- Target for an inductive switch. It rides in a gripper jaw and is set by hand over 7 mm.
- Datum: axis of an M2 adjusting screw, pitch 0.4, which turns in the jaw without advancing.
- Jaw pocket: 13 mm long along the screw, 7.0 wide, floor 3 mm below the axis, corners of 1.05 mm radius, open at the top.
- Housing above the pocket: a channel 9 wide, roof 7.4 above the axis.
- Switch: 8 mm across, face 7.5 above the axis, range 1.5. It rests on two lugs 5.6 mm apart; the target passes between them.
- A spring round the screw, 4 mm outside and solid at 3.2 mm, presses on the outer end with up to 4.3 N.
- 3,000 a year.

The switch wants steel, and the piece is mostly small cuts and an M2 thread, so free-cutting steel it is, milled and blackened.

It works as a nut that the pocket keeps from turning. The body is 6.9 mm wide in the 7.0 mm pocket and 6 mm long, which leaves exactly the 7 mm of adjustment. Its upright corners are chamfered 1 mm to clear the pocket's radii.

From the body a nose 4.8 mm wide rises to 7 mm above the screw. It passes between the lugs with 0.4 mm a side and stops 0.5 mm short of the switch, well inside its range.

The spring would cost travel if it stood outside, so it sinks into a 4.3 mm bore, 4 mm deep, long enough to take it fully compressed. The 2 mm of thread left makes five turns, plenty for a few newtons.

The part in CadQuery (millimetres):

```python
"""Trip dog, modelled about the middle of its length on the screw's axis, which is X; the spring's end is +X.

ROOF_Z, DOG_SLOT_Z, NOSE_Z and DOG_Z count from the housing's underside, 10 below that axis.
"""

import cadquery as cq

ROOF_Z = 13  # of the jaw's guide; the channel for the nose goes higher
DOG_L = 6
DOG_W = 6.9
DOG_H = 5.8
DOG_CHAMFER = 1
DOG_SLOT_Z = 7
DOG_BORE_D, DOG_BORE_DEPTH = 4.3, 4  # for the spring
NOSE_W, NOSE_Z = 4.8, 17
DOG_Z = (DOG_SLOT_Z + ROOF_Z) / 2


def both_sides(half):
    """An outline from its half on the plus side."""
    return half + [(-u, v) for u, v in reversed(half)]


DOG_OUTLINE = both_sides([(DOG_W / 2, -DOG_H / 2), (DOG_W / 2, DOG_H / 2), (NOSE_W / 2, (DOG_H + DOG_W - NOSE_W) / 2), (NOSE_W / 2, NOSE_Z - DOG_Z)])

chamfered = cq.Workplane("XY").box(DOG_L, DOG_W, 2 * NOSE_Z).edges("|Z").chamfer(DOG_CHAMFER)

dog = (
    cq.Workplane("YZ")
    .polyline(DOG_OUTLINE)
    .close()
    .extrude(DOG_L / 2, both=True)
    .intersect(chamfered)
    .faces(">X")
    .workplane(origin=(0, 0, 0))
    .cboreHole(2, DOG_BORE_D, DOG_BORE_DEPTH)
)

result = dog
```
